Four live contacts reach through the back of a steel box into a 600 V busway outlet. This part holds and shrouds them. Datum: inner face of the back wall; x and z from the block's centre, seen from the front.
- Contacts at (-9.5, 32.5), (28.6, 32.5), (9.5, -32.5) and (-28.6, -32.5). Each is a sprung pair, 20 mm high and 10.2 mm across, ending 69 mm behind the wall.
- Their 3 mm thick roots have ears 32 mm high, 2.5 to 5.9 mm inside the wall. A flat cover closes over them 6 mm inside.
- Wall windows: 62 x 34 mm, centred at (9.5, 32.5) and (-9.5, -32.5). An earthed plate with the same windows ends 15.5 mm behind the wall.
- M5 threads at (-48, 10) and (48, -10).
- Plugging loads each contact with about 2 x 31 N x 0.4 = 25 N.
- At least 12.7 mm over surfaces to earthed steel.
- 2,000 a year.

All four contacts sit in one moulding, so their spacing doesn't depend on assembly. I compression mould it in BMC, which insulates and stays stiff when warm.

A flange 120 x 126 mm and 6 mm thick lies against the wall and covers both windows. From it four sleeves, 21 x 31 mm at the root, pass the windows with about 1.5 mm to spare on each side. They end 59.5 mm behind the wall, 44 mm beyond the earthed plate, which gives a long surface path from contact to steel. The contacts' last 10 mm stand free.

Each pocket runs right through, 15 x 25 mm at the flange and 12.7 x 22.7 mm at the tip. The contacts have room to spread, and with 1° of draft inside and out the sleeve's wall stays about 3 mm thick.

At the front of each pocket a slot, 32.6 mm high and 3.6 mm deep, takes the ears. The 2.4 mm of flange behind it holds the contact when the box is pulled off; the cover holds it when the box is pushed on.

CAD program (FreeCAD, mm):

```python
"""Stab insulator.

z = 0 is the flange's front face, 6 mm inside the wall's inner face; the sleeves run back toward -z.
x is the brief's x, and y is the brief's z. STAB_Z is the height of the block's centre in the whole unit.
"""

import math

import FreeCAD as App
import Part
from FreeCAD import Vector

BAR_T = 3
M5_CLEAR = 5.5
DRAFT = 1
STAB_PITCH = 19.05
STAB_Z = 351.5
STAB_ROWS = 65
UPPER, LOWER = STAB_Z + STAB_ROWS / 2, STAB_Z - STAB_ROWS / 2
STABS = [(-STAB_PITCH / 2, UPPER), (STAB_PITCH / 2, LOWER), (1.5 * STAB_PITCH, UPPER), (-1.5 * STAB_PITCH, LOWER)]  # A, B, C, neutral
STAB_FLANGE = (120, 126)
FLANGE_T = 6
STAB_SCREWS = [(-48, STAB_Z + 10), (48, STAB_Z - 10)]


def rectangle(width, height, z, radius=0):
    x, y = width / 2, height / 2
    if not radius:
        return Part.makePolygon([Vector(-x, -y, z), Vector(x, -y, z), Vector(x, y, z), Vector(-x, y, z), Vector(-x, -y, z)])
    cx, cy = x - radius, y - radius
    up = Vector(0, 0, 1)
    return Part.Wire([
        Part.makeLine(Vector(-cx, -y, z), Vector(cx, -y, z)),
        Part.makeCircle(radius, Vector(cx, -cy, z), up, 270, 360),
        Part.makeLine(Vector(x, -cy, z), Vector(x, cy, z)),
        Part.makeCircle(radius, Vector(cx, cy, z), up, 0, 90),
        Part.makeLine(Vector(cx, y, z), Vector(-cx, y, z)),
        Part.makeCircle(radius, Vector(-cx, cy, z), up, 90, 180),
        Part.makeLine(Vector(-x, cy, z), Vector(-x, -cy, z)),
        Part.makeCircle(radius, Vector(-cx, -cy, z), up, 180, 270),
    ])


def drafted_block(size, depth, z=0, radius=0):
    """Block from z down by depth, narrowing by DRAFT on every side."""
    inset = depth * math.tan(math.radians(DRAFT))
    top = rectangle(size[0], size[1], z, radius)
    bottom = rectangle(size[0] - 2 * inset, size[1] - 2 * inset, z - depth, radius - inset if radius else 0)
    return Part.makeLoft([top, bottom], True, True)


def stab_pockets():
    places = [Vector(x, z - STAB_Z, 0) for x, z in STABS]
    pockets = []
    for size, depth in (((15, 25), FLANGE_T + 59.5), ((BAR_T + 0.4, 32.6), 3.6)):
        pocket = drafted_block(size, depth)
        pockets += [pocket.translated(place) for place in places]
    return pockets


body = drafted_block(STAB_FLANGE, FLANGE_T, radius=5)
boss = drafted_block((21, 31), 59.5, z=-FLANGE_T, radius=3)
body = body.multiFuse([boss.translated(Vector(x, z - STAB_Z, 0)) for x, z in STABS]).removeSplitter()
for pocket in stab_pockets():
    body = body.cut(pocket)
for x, z in STAB_SCREWS:
    body = body.cut(Part.makeCylinder(M5_CLEAR / 2, FLANGE_T + 2, Vector(x, z - STAB_Z, -FLANGE_T - 1)))

result = body.removeSplitter()
Part.show(result)
```
